- Job: carry the diamond segments of a wafer grinding wheel and bring water to the cut. It turns at up to 6,000 rpm.
- Segments: 24, each 21 mm long, 4 mm thick and 7 mm high, 1.5 g, glued on a 200 mm circle. At least 5 mm must stand out for wear.
- Mount above: flat face 210 mm in diameter with a spigot 149.96 mm wide and 4 mm deep. Four M8 bolts come down through it on a 190 mm circle, 12 mm beyond the face. Water leaves it through four 4 mm holes on a 162 mm circle.
- The water must reach the inside of the segments evenly all round.
- One person changes it by hand, so it should be light.
- Deionised water and silicon slurry. 40 a year with new machines.

Light weight and water point to aluminium 6061-T6, anodised. At 6,000 rpm the rim runs at 66 m/s, and the hoop stress is 2,700 × 66² = 12 MPa, far below what it bears. Back and bore are turned in one chucking, so the wheel runs true on its spigot.

The ring is 210 mm outside, 150 mm inside and 25 mm high. A slot 4.15 mm wide and 2 mm deep takes the segments and leaves 5 mm standing out. Each pulls outward with 59 N at full speed, and the slot's outer wall backs up the glue.

A groove in the back, 6 mm wide and 3 mm deep, collects the water from the mount's four holes and spreads it to twenty 3 mm holes. They end in a cone that opens the bore from 150 to 180 mm, so the water comes out inside the segments. The M8 threads are 14 mm deep and blind, which keeps slurry off the bolts.

CAD program (build123d, mm):

```python
"""Wheel ring."""

import math
from build123d import *

def polar(r, angle):
    return r * math.cos(math.radians(angle)), r * math.sin(math.radians(angle))


def circle(d, n, start=0):
    return [polar(d / 2, start + 360 * k / n) for k in range(n)]


WHEEL_D = 200
SEGMENT_SLOT = 4.15
SEGMENT_IN = 2
RING_D = 210
RING_BORE = 150
RING_H = 25
WHEEL_BOLTS = circle(190, 4)
WATER_D, WATER_GROOVE, WATER_HOLES = 162, (6, 3), 20
METRIC = {3: (0.5, 3.4, 5.5, 2.5), 4: (0.7, 4.5, 7, 3), 5: (0.8, 5.5, 8.5, 4), 6: (1, 6.6, 10, 5), 8: (1.25, 9, 13, 6),
          10: (1.5, 11, 16, 8), 12: (1.75, 13.5, 18, 10), 16: (2, 17.5, 24, 14)}


def tap_drill(m, pitch=None):
    return round(m - (pitch or METRIC[m][0]) + 0.01, 1)


ADD, CUT, MIDDLE = Mode.ADD, Mode.SUBTRACT, [(0, 0)]
ACROSS = {"X": Plane.YZ, "Y": Plane.XZ, "Z": Plane.XY}
ALONG = {"X": Vector(1, 0, 0), "Y": Vector(0, 1, 0), "Z": Vector(0, 0, 1)}


def outline(points, r=0):
    with BuildSketch() as sketch:
        Polygon(*points, align=None)
        if r:
            fillet(sketch.vertices(), r)
    return sketch.sketch


def prism(sketch, a, b, axis="Z", mode=ADD):
    extrude(Pos(ALONG[axis] * min(a, b)) * (ACROSS[axis] * sketch), abs(b - a), dir=ALONG[axis], mode=mode)


def rod(d, a, b, at=MIDDLE, axis="Z", mode=ADD):
    with BuildSketch() as sketch:
        with Locations(*at):
            Circle(d / 2)
    prism(sketch.sketch, a, b, axis, mode)


def hole(d, a, b, at=MIDDLE, axis="Z"):
    rod(d, a, b, at, axis, CUT)


def tapped(m, face, depth, at=MIDDLE, axis="Z", pitch=None):
    """Blind threads, drilled three pitches deeper; the sign of depth is the way in."""
    pitch = pitch or METRIC[m][0]
    hole(m, face, face + depth, at, axis)
    hole(tap_drill(m, pitch), face, face + depth + math.copysign(3 * pitch, depth), at, axis)


def turned(profile, mode=ADD):
    """A profile of (diameter, z), revolved about z."""
    revolve(Plane.XZ * outline([(d / 2, z) for d, z in profile]), Axis.Z, mode=mode)


def ring(outer, inner, a, b, mode=ADD):
    turned([(inner, a), (outer, a), (outer, b), (inner, b)], mode)


with BuildPart() as part:
    turned([(RING_BORE, RING_H), (RING_BORE, 15), (RING_BORE + 30, 0), (RING_D - 2, 0), (RING_D, 1), (RING_D, RING_H)])
    ring(WHEEL_D + SEGMENT_SLOT, WHEEL_D - SEGMENT_SLOT, 0, SEGMENT_IN, CUT)
    ring(WATER_D + WATER_GROOVE[0], WATER_D - WATER_GROOVE[0], RING_H - WATER_GROOVE[1], RING_H, CUT)
    hole(3, 0, RING_H, circle(WATER_D, WATER_HOLES, 180 / WATER_HOLES))
    tapped(8, RING_H, -14, WHEEL_BOLTS)

result = part.part
```
